Under a robot's sheet-metal deck, stiffeners run lengthwise between crosswise ones. 600 of the lengthwise ones are needed a year.

- The deck is 2 mm stainless steel 304. The stiffener is welded along its underside, centred 70 mm to one side of the middle.
- Each end is welded all round to the flat side of a crosswise tube, 20 mm square. The two facing sides are 173 apart.
- A battery's handle reaches to 56 from the middle, and the battery's top leaves 24 below the sheet.
- Worst load: 100 kg of payload on a small foot at mid-length.
- The finished deck is painted and oven-cured. The underside faces the dry inside of the hull.

Taken as a beam resting on its two ends, the stiffener sees 981 N × 173 / 4 = 42 N m. A square tube of 20 × 20 × 1.5 has a section modulus of 583 mm³, so the stress is 73 MPa, or 85 across the vent hole, against a yield of about 210.

The same 20 mm height as the crosswise tubes makes the ends meet face to face, and leaves 4 above the battery. The width reaches from 60 to 80, which is 4 clear of the handle.

Stainless steel 304 matches the deck for welding. The piece is simply sawn square to 173. Welding closes both ends, and trapped air would then blow through the seam or lift the paint in the oven. One 4 mm hole at mid-length, in the wall that faces down into the hull, lets it out.

CAD program (FreeCAD, mm):

```python
"""Long rib. Its length runs along Z, with the origin at its centre; -Y faces down into the hull."""

import FreeCAD as App
import Part
from FreeCAD import Vector

RIB = 20
RIB_WALL = 1.5
RIB_CORNER = 3
CROSS_RIBS = {"deck": (-432, -239, -46), "hatch": (32, 266)}
LONG_RIB, RIB_VENT = CROSS_RIBS["deck"][1] - CROSS_RIBS["deck"][0] - RIB, 4  # welded shut at both ends, it has a vent
TUBE = 40
TUBE_WALL = 2
TUBE_CORNER = 4


def rounded_bar(half, size, corner):
    bar = Part.makeBox(size, size, 2 * half, Vector(-size / 2, -size / 2, -half))
    return bar.makeFillet(corner, [e for e in bar.Edges if e.BoundBox.ZLength > half])


def square_tube(half, size=TUBE, wall=TUBE_WALL, corner=TUBE_CORNER):
    outer = rounded_bar(half, size, corner)
    inner = rounded_bar(half, size - 2 * wall, corner - wall)
    return outer.cut(inner)


p = square_tube(LONG_RIB / 2, RIB, RIB_WALL, RIB_CORNER)
p = p.cut(Part.makeCylinder(RIB_VENT / 2, RIB / 2, Vector(0, -RIB / 2, 0), Vector(0, 1, 0)))

result = p
Part.show(result)
```
